When a small handle swings, this pin draws a release strip along. It sits fixed in the handle's arm, which is 0.5 mm stainless with a 1.0 mm hole, and reaches inward.

Taking the arm's inner face as zero, the strip lies from 0.1 to 0.6 mm inward and has an upright slot 1.6 mm wide; the pin must slide up and down in it. A fixed wall stands 0.75 mm inward. Outside the arm there is 2 mm of room.

The strip resists with up to 9 N per pin. The handle already carries its plastic grip when the pin goes in, so no heat. Two per module, 100,000 a year.

Heat is ruled out by the grip, so the pin is riveted cold. It is stainless 304, headed in one blow.

The head does the work: 1.4 mm across, 0.2 mm under the slot's width, and 0.65 mm long. It spans the strip's whole thickness and stops 0.1 mm short of the wall. Its step against the arm sets the depth.

The 1.0 mm shank fills the arm's hole, and its tail is closed to a head 1.3 mm across and 0.3 mm high on the outside. With 9 N at the strip's middle, 0.35 mm from the arm, the shank sees 3.15 N·mm, or 3.15 / 0.098 = 32 MPa.

The model, in CadQuery:

```python
"""Cam pin. Its head runs in the strip's slot; z = 0 is the arm's inner face, and z grows outward."""

import cadquery as cq

STRIP_T = 0.5
CAM_D = 1.4
CAM_L = 0.65
CAM_SHANK = 1
STAKE_D = 1.3
STAKE_H = 0.3
staked = True

head = cq.Workplane("XY").circle(CAM_D / 2).extrude(-CAM_L)
shank = (
    cq.Workplane("XY")
    .circle(CAM_SHANK / 2)
    .extrude(STRIP_T + (0 if staked else STAKE_H * (STAKE_D / CAM_SHANK) ** 2))
)
pin = head.union(shank)
if staked:
    stake = cq.Workplane("XY").workplane(offset=STRIP_T).circle(STAKE_D / 2).extrude(STAKE_H)
    pin = pin.union(stake)

result = pin
```
